- One of two beams on which a dry indoor transformer of up to 1,200 kg stands. 600 a year.
- Positions run along the beam from its middle.
- The core rests across the middle 180 mm, on a 2 mm insulating sheet.
- Frame saddles, 80 × 50 mm with 13.5 mm holes, stand at ±125 mm. Their M12 joints are retightened from above.
- Where the site asks for anchoring, M12 anchors stand 22 mm out of the floor at ±365 mm. Their nuts go on with the transformer in place.
- Standing load is 5.9 kN. In a lift the beam hangs from both saddles, with 3 kN of core at its middle.
- The left beam is also the earth path: an M10 cable lug at mid-length on the outer side, and a 25 mm round boss at 370 mm. It carries 8.6 kA for 0.5 s.
- Depth available: 900 mm.

The beam must carry the core, leave room for the anchor nuts and conduct a fault. A sawn S235 tube, 80 × 40 × 5 mm, does all three, and is powder coated.

- **Length:** 800 mm puts the 14 mm anchor holes 35 mm from the open ends, where nut and spanner go in. The bore is 30 mm high and the anchor reaches 17 mm into it.
- **Lift:** 3 kN midway between saddles 250 mm apart gives 188 N m. Over 12,900 mm³ that is 15 MPa.
- **Saddle bolts:** the top wall is tapped M12, so the bolts stay put as studs while the nuts above are turned. Holes of 32 mm in the underside pass their heads and 24 mm washers.
- **Earth:** at those holes about 850 mm² of steel remains, so 8,600 / 850 = 10 A/mm². The side wall is tapped M10 for the lug. That thread and a seat 32 mm round about it are masked from the powder, since the lug must bear on bare steel and the corners of its palm reach 15 mm from the bolt. Both feet are drilled alike, so either fits either side until the boss is on. The boss is welded on before coating, and its end face and thread are masked too.

The part in build123d (millimetres):

```python
"""Foot. Its top is tapped M12: the foot bolts are locked in it as studs, and the joint is retightened at the nuts in the saddles."""

from build123d import *

FOOT_L, FOOT_W, FOOT_H, FOOT_WALL, FOOT_R = 800, 80, 40, 5, 6
ANCHOR_D, ANCHOR_SPAN = 14, 730  # for M12 anchors, set beforehand to stand 22 out of the floor; nut and spanner go in at the tube's end
FOOT_ACCESS_D = 32  # in the underside
STEPS = ((140, 47), (130, 59), (120, 67), (105, 76), (90, 83), (75, 87), (60, 90))
CORE_HALF = STEPS[-1][1]
TIE_T = 8
TIE_STRIP_T = 2
EDGE_BREAK = 0.4  # on the sawn ends, which hands meet
PACKING_T = TIE_T + TIE_STRIP_T
CLAMP_W = 50
CLAMP_IN = CORE_HALF + PACKING_T
CLAMP_Y = CLAMP_IN + CLAMP_W / 2
JUMPER_Y = 0

with BuildPart() as foot:
    with BuildSketch(Plane.XZ), Locations((0, FOOT_H / 2)):
        RectangleRounded(FOOT_W, FOOT_H, FOOT_R)
        RectangleRounded(FOOT_W - 2 * FOOT_WALL, FOOT_H - 2 * FOOT_WALL, FOOT_R - FOOT_WALL, mode=Mode.SUBTRACT)
    extrude(amount=FOOT_L / 2, both=True)
    chamfer(foot.edges().filter_by(Plane.XZ), EDGE_BREAK)
    for z, span, d in ((FOOT_H - FOOT_WALL, 2 * CLAMP_Y, 12), (0, 2 * CLAMP_Y, FOOT_ACCESS_D), (0, ANCHOR_SPAN, ANCHOR_D)):
        with BuildSketch(Plane.XY.offset(z)), GridLocations(0, span, 1, 2):
            Circle(d / 2)
        extrude(amount=FOOT_WALL, mode=Mode.SUBTRACT)
    with Locations(Plane.YZ.offset(-FOOT_W / 2) * Pos(JUMPER_Y, FOOT_H / 2)):
        Hole(10 / 2, FOOT_WALL)  # M10 for the earth lead

result = foot.part
```
